Two of these go on each mirror monitor, 60,000 a year.

- Job: keep a sprung sliding jaw in its channel in the housing's back. An older mirror, clamped by the jaw, rests on the outside.
- Datum: channel's centre X 0, housing's lower edge Y 0, its back face Z 0, outward positive; mm.
- Channel: 19.7 wide, closed at Y 95.1, open below.
- Jaw: 19 wide, face at Z -0.2; its upper end moves from Y 95 to Y 64 as it opens. Shut, its padded arm stands out below Y 44.2.
- Neighbours on the back: a fixed jaw from Y 96.3 up; a stem plate 18.5 to one side; screw heads 2.15 high, which the old mirror must clear.
- The ABS housing can carry bosses from X ±11.5 outward.
- Load: a tug on the open jaw lifts the lower end with 60 N.
- Up to 80 C.

This is a flat lid of PA6 with 30% glass fibre, 51 x 35 mm, injection moulded with 3 degrees of draft round its edge. It runs from Y 44.5 to 95.5, so it closes the channel's upper end and still holds 19.5 mm of the jaw when that is fully open.

Thickness does two jobs. At 2.5 mm the old mirror clears the 2.15 mm screw heads. It also carries the tug: two screws at Y 60 leave 15.5 mm overhanging, and 60 N x 15.5 mm on 27 mm³, countersinks deducted, gives 34 MPa. This is the tight spot, and it sets the material. ABS, like the housing's, breaks at about 40 MPa at room temperature but keeps only about 20 MPa at 80 C, so a tug in that heat would load it to 1.7 times what it bears. PA6 with 30% glass fibre keeps over 70 MPa at 80 C, twice what the tug asks. A 2 mm lid would reach 53 MPa, and the screw heads beside it would stand 0.15 mm higher than its face.

The screws stand 14 mm either side of the centre, outside the channel. Their heads are countersunk flush, so nothing scratches the mirror that rests here.

The part in CadQuery (millimetres):

```python
"""Cover, moulded in PA6 with 30% glass fibre."""

import cadquery as cq

SCREW_D = 2.2
SCREW_CLEAR = 2.5
COVER_W, COVER_T, COVER_YS, COVER_SCREW_X, COVER_SCREW_Y = 35, 2.5, (44.5, 95.5), 14, 60

low, high = COVER_YS
outline = cq.Sketch().rect(COVER_W, high - low).vertices().fillet(3)
cover = (
    cq.Workplane("XY", origin=(0, (low + high) / 2, 0))
    .placeSketch(outline)
    .extrude(COVER_T, taper=3)
    .faces(">Z")
    .workplane(origin=(0, 0, 0))
    .pushPoints([(side * COVER_SCREW_X, COVER_SCREW_Y) for side in (-1, 1)])
    .cskHole(SCREW_CLEAR, 2 * SCREW_D, 90)
)

result = cover
```
